Design the fixed shaft on which the lift rocker of a pallet truck turns. The rocker is a tube with a bush in each end, 35 mm in bore and 40 mm long, whose outer ends lie 228 mm either side of the truck's middle. Beyond them stand two frame plates, 20 mm thick, from 229 to 249 mm out, with reamed seats of 35.03 mm. Each side carries up to 37 kN while the rocker swings 35°. The shaft has to slide in from one side and be held endways without squeezing the plates; 200 trucks are built a year.

Bushes want a hard, smooth surface, and that is sold by the metre: hardened shaft steel, ground to 35 mm h6. At 200 a year nothing beats sawing it to length, then facing and tapping the ends.

The load passes from the middle of a bush, 208 mm out, to the middle of a plate, 239 mm out. That bends the shaft with 37,000 x 31 = 1.15 kN·m, or 1,150,000 / 4,210 = 273 MPa, which suits this steel and would be a lot for plain bar. The bushes see 37,000 / (35 x 40) = 26 MPa.

The shaft is 499 mm long, 0.5 mm more than the plates at each end. A washer screwed to each face by an M10 thread, 18 mm deep, then holds it without clamping the frame. Chamfers of 1 mm lead it through seats and bushes.

CAD program (CadQuery, mm):

```python
"""Cross shaft."""

import cadquery as cq

PITCH = {3: 0.5, 4: 0.7, 5: 0.8, 6: 1, 8: 1.25, 10: 1.5, 12: 1.75, 20: 2.5, 22: 1}

SHAFT_D = 35
TUBE_X = 228
HEEL_T = 20
HEEL_X = TUBE_X + 1
SHAFT_X = HEEL_X + HEEL_T + 0.5


def tap(body, d, at, depth):
    """Blind threads that go down from the face at, over their core holes."""
    core = round(d - PITCH[d], 1)
    return body.faces(at).workplane(origin=(0, 0, 0)).cboreHole(core, d, depth, depth + 3 * PITCH[d])


def make_cross_shaft():
    shaft = cq.Workplane("XY").circle(SHAFT_D / 2).extrude(SHAFT_X, both=True)
    shaft = shaft.faces("<Z or >Z").edges().chamfer(1)
    for end in ("<Z", ">Z"):
        shaft = tap(shaft, 10, end, 18)
    return shaft


result = make_cross_shaft()
```
